If an exoskeleton loses power, oil locked in its cylinders holds the joints. This hand-worked screw lets the oil out slowly. Depths are from the cylinder's outer face, in mm.
- Cavity: 8 bore to 9.5 deep, M6 thread to 15.5, then a 2.5 hole whose mouth, 17.5 deep, is the valve seat.
- Locked oil at up to 175 bar comes up the 2.5 hole. The return passage breaks into the 8 bore between about 6 and 10 deep.
- No oil may reach the outside, shut or open. An O-ring 6 × 1 is available.
- A helper turns it with a 5.5 nut driver. A servo valve's side stands 7.5 from the axis; the head may rise 15.
- A loaded arm must sink as slowly as the helper wishes.
- Eighty a year.

A tapered needle gives fine control, because a small turn opens only a thin ring at the seat. The tip is a 90° cone that closes on the edge of the 2.5 mm hole. Oil at 175 bar pushes on it with only 86 N, which an M6 thread holds easily.

Past the seat the oil needs a way through the thread. A flat milled along it, 2.3 mm from the axis, lies only 0.2 mm inside the crests of the cavity's thread, whose core is 5 mm, and so opens about 0.26 mm². At 175 bar that still passes roughly 1 L/min, which is enough to let an arm down slowly. Above the thread the neck is reduced to 4.4 mm, so oil can flow round it into the return from any angle.

The body above is 7.94 mm in diameter and guides the needle in its bore. A groove 1.5 mm wide takes the O-ring, which stays above the return passage and so seals when shut and as far as the screw can open. With nothing to stop the helper, the O-ring would leave the bore after about three turns, and the screw would come out after five and a half, with locked oil at up to 175 bar beneath it. So the body ends in a shoulder 1.5 mm below the face, with a 5 mm stem from there up to the hexagon, and a steel plate screwed to the face laps over that shoulder and stops the screw after one and a half turns.

I ask the cylinder's designer for this plate, 35 × 14 × 5 mm, and for its two M3 threads. Its 6.6 mm hole passes over the hexagon, which is 6.35 mm across corners, and laps the 7.94 mm shoulder by 0.67 mm all round. The M3 × 12 screws stand in a line through the needle's axis, parallel to the servo valve's side: 10.5 mm from the axis on the return's side and 17.5 mm on the other, so that their holes, 8 mm deep, miss the oil passages. A hard twist of 2 N m at the stop lifts the shoulder with about 2 kN. That would bend a 2 mm plate; at 5 mm it makes about 430 MPa, and quenched and tempered 42CrMo4 bears over 650. Without the plate nothing holds the screw in, so it must be on before the cylinder gets any pressure.

The hexagon stands 7 to 12 mm above the face, clear of the plate, and its top rises to 13.5 mm at the stop. I turn the needle from 42CrMo4, so that the cone does not dent, and mill only the flat and the hexagon.

The part in OpenSCAD (millimetres):

```openscad
// Lowering screw. A needle valve, shut, with the cylinder's outer face at z = 0. Eased off its seat, it lets a chamber's oil along the flat of its thread into the return.

$fn = 96;
eps = 0.01;

LEAD_IN = 0.5;
// steps of a needle valve's cavity: diameter and depth
LOWERING_BORE = [8, 9.5];
LOWERING_THREAD = [6, 15.5];
LOWERING_SEAT = [2.5, 17.5];
LOWERING_GROOVE = [-4.5, -3];
LOWERING_NECK = [-9, -5.5];
LOWERING_HEAD = [7, 12];
LOWERING_KEY = 5.5;
LOWERING_SHOULDER = -1.5;  // a plate on the cylinder's face laps over the shoulder, and stops the screw after one and a half turns
LOWERING_STEM = 5;

r = LOWERING_BORE[0] / 2 - 0.03;
crest = LOWERING_THREAD[0] / 2;
nose = 2;
end = LEAD_IN - LOWERING_THREAD[1];
apex = -LOWERING_SEAT[1] - LOWERING_SEAT[0] / 2;

// The corners of a groove in a turned profile.
function groove(rim, floor, z) = [[rim, z[0]], [floor, z[0]], [floor, z[1]], [rim, z[1]]];

module hexagon(across) {
    circle(r = across / sqrt(3), $fn = 6);
}

module body() {
    rotate_extrude()
        polygon(concat(
            [
                [0, apex + 0.5],
                [0.5, apex + 0.5],
                [nose, apex + nose],
                [nose, end],
                [crest - 0.7, end],
                [crest, end + 0.7],
                [crest, LOWERING_NECK[0]],
                [crest - 0.8, LOWERING_NECK[0]],
                [crest - 0.8, LOWERING_NECK[1]],
                [r, LOWERING_NECK[1]]
            ],
            groove(r, LOWERING_BORE[0] / 2 - 0.8, LOWERING_GROOVE),
            [
                [r, LOWERING_SHOULDER],
                [LOWERING_STEM / 2, LOWERING_SHOULDER],
                [LOWERING_STEM / 2, LOWERING_HEAD[0]],
                [0, LOWERING_HEAD[0]]
            ]
        ));
}

module head() {
    translate([0, 0, LOWERING_HEAD[0]])
        linear_extrude(LOWERING_HEAD[1] - LOWERING_HEAD[0])
            hexagon(LOWERING_KEY);
}

// The flat along the thread.
module flat() {
    translate([crest - 0.7, -r, apex])
        cube([r - crest + 0.7, 2 * r, LOWERING_NECK[0] - apex + eps]);
}

difference() {
    union() {
        body();
        head();
    }
    flat();
}
```
